On top of a tunnel drone, a computer and a video transmitter need a cover that also cools them. From the middle of its footprint on the deck, M3 threads lie at x = ±44 mm. Beneath it is a 62 × 44 mm computer, reaching 26 mm above the deck and giving off 7 W, with leads leaving at the near side around x = 20.

It must hold the 4 W transmitter (52 × 13 × 17 mm, M2 holes 44 mm apart, two sockets 3 and 13 mm off its middle), a 30 × 30 × 10 mm fan of 7 m³/h with screws on a 24 mm square, two antennas with 6 mm threads, and a 164 mm dipole of 3 mm diameter. The transmitter is plugged in last. A 150 g sensor may lie spread over the roof, pressing with an estimated 140 N in a hard landing. Twenty a year.

The cooling path sets the layout. The fan sits high on the far wall and blows across a 31 mm gap onto the transmitter on the near wall. The air then turns down and leaves through eight slots low in the far wall, past the computer. At half the fan's free flow, 11 W warm it by about 9 K.

A box of 76 × 56 × 65 mm, open below, clears the computer board by about 5 mm all round. With so many openings on three walls and only 20 a year, sintered PA12 makes it in one piece.

The near wall has a 22 × 8 mm window for the transmitter's plugs and a notch that lets the box come down over the computer's leads. Slots for cable ties hold the dipole on a side wall. Walls are 1.2 mm. With 140 N spread over the roof, plate bending gives about 31 MPa against 48. Two 3 mm ears with gussets take the M3 screws.

The part in build123d (millimetres):

```python
"""Upper box."""

from build123d import *

UP = (Align.CENTER, Align.CENTER, Align.MIN)
M3_CLEAR = 3.4
M2_CLEAR = 2.4
TIE_SLOT = (1.5, 3.2)
BOX = (76, 56, 65)
BOX_EDGE = 7
BOX_WALL = 1.2
BOX_SEAM_Z = 57
EAR_X, EAR_T = 44, 3
VIDEO_HOLES = 44
VIDEO_Z = 50
VIDEO_PLUGS = (3, 13)
FAN = 30
FAN_HOLES = 24
FAN_BORE = 27.6
FAN_Z = 45
FAN_SCREW = 3.5
FAN_LAND = 5.3
ANTENNA_X = 22
ANTENNA_Z = 45
DIPOLE_D = 3
DIPOLE_Z = 45
DIPOLE_TIES = 30
FAN_SCREWS = [(i * FAN_HOLES / 2, i * FAN_HOLES / 2) for i in (1, -1)]

length, width, height = BOX
with BuildPart() as room:
    Box(length - 2 * BOX_WALL, width - 2 * BOX_WALL, height - BOX_WALL, align=UP)
    fillet(room.edges().filter_by(Axis.Z) + room.edges().group_by(Axis.Z)[-1], BOX_EDGE / 2 + 0.6 - BOX_WALL)
with BuildPart() as box:
    Box(*BOX, align=UP)
    fillet(box.edges().filter_by(Axis.Z) + box.edges().group_by(Axis.Z)[-1], BOX_EDGE / 2 + 0.6)
    with BuildSketch():
        RectangleRounded(2 * EAR_X + 9, 14, 4)
    extrude(amount=EAR_T)
    with BuildSketch(Plane.XZ):
        Polygon((EAR_X + 1, EAR_T), (length / 2, 14), (-length / 2, 14), (-EAR_X - 1, EAR_T), align=None)
    gussets = extrude(amount=0.7, both=True, mode=Mode.PRIVATE)
    with GridLocations(0, 11, 1, 2):
        add(gussets)
    add(room.part, mode=Mode.SUBTRACT)
    with GridLocations(2 * EAR_X, 0, 2, 1):
        Hole(M3_CLEAR / 2)
    with BuildSketch(Plane.XY.offset(BOX_SEAM_Z)):
        Rectangle(length, width)
        RectangleRounded(length - 0.6, width - 0.6, BOX_EDGE / 2 + 0.3, mode=Mode.SUBTRACT)
    extrude(amount=0.8, mode=Mode.SUBTRACT)  # the line under the top
    with BuildSketch(Plane.XZ):
        with Locations((0, VIDEO_Z)), GridLocations(VIDEO_HOLES, 0, 2, 1):
            Circle(M2_CLEAR / 2)
        with Locations((sum(VIDEO_PLUGS) / 2, VIDEO_Z)):
            RectangleRounded(22, 8, 2)  # the transmitter's two leads are plugged here when the box is down
        with Locations((18, 0)):
            RectangleRounded(18, 32, 4)  # the box comes down over the computer's leads
    extrude(amount=width, mode=Mode.SUBTRACT)
    with BuildSketch(Plane.XZ):
        with Locations((0, FAN_Z)):
            Circle(FAN_BORE / 2)
            with GridLocations(FAN_BORE / 5, 0, 4, 1):
                Rectangle(BOX_WALL, FAN, mode=Mode.SUBTRACT)  # the fan's grille
            with Locations(*FAN_SCREWS):
                Circle(FAN_LAND, mode=Mode.SUBTRACT)
                Circle(FAN_SCREW / 2 + 0.15)
        with Locations((0, ANTENNA_Z)), GridLocations(2 * ANTENNA_X, 0, 2, 1):
            Circle(6.3 / 2)  # antenna bulkheads
        with Locations((0, 16)), GridLocations(8, 0, 8, 1):
            SlotOverall(18, 4.5, rotation=90)  # the air leaves along the computer's fins
    extrude(amount=-width, mode=Mode.SUBTRACT)
    with BuildSketch(Plane.YZ):
        with Locations((0, DIPOLE_Z)), GridLocations(DIPOLE_TIES, DIPOLE_D + TIE_SLOT[0], 2, 2):
            Rectangle(*TIE_SLOT[::-1])
    extrude(amount=-length, mode=Mode.SUBTRACT)

result = box.part
```
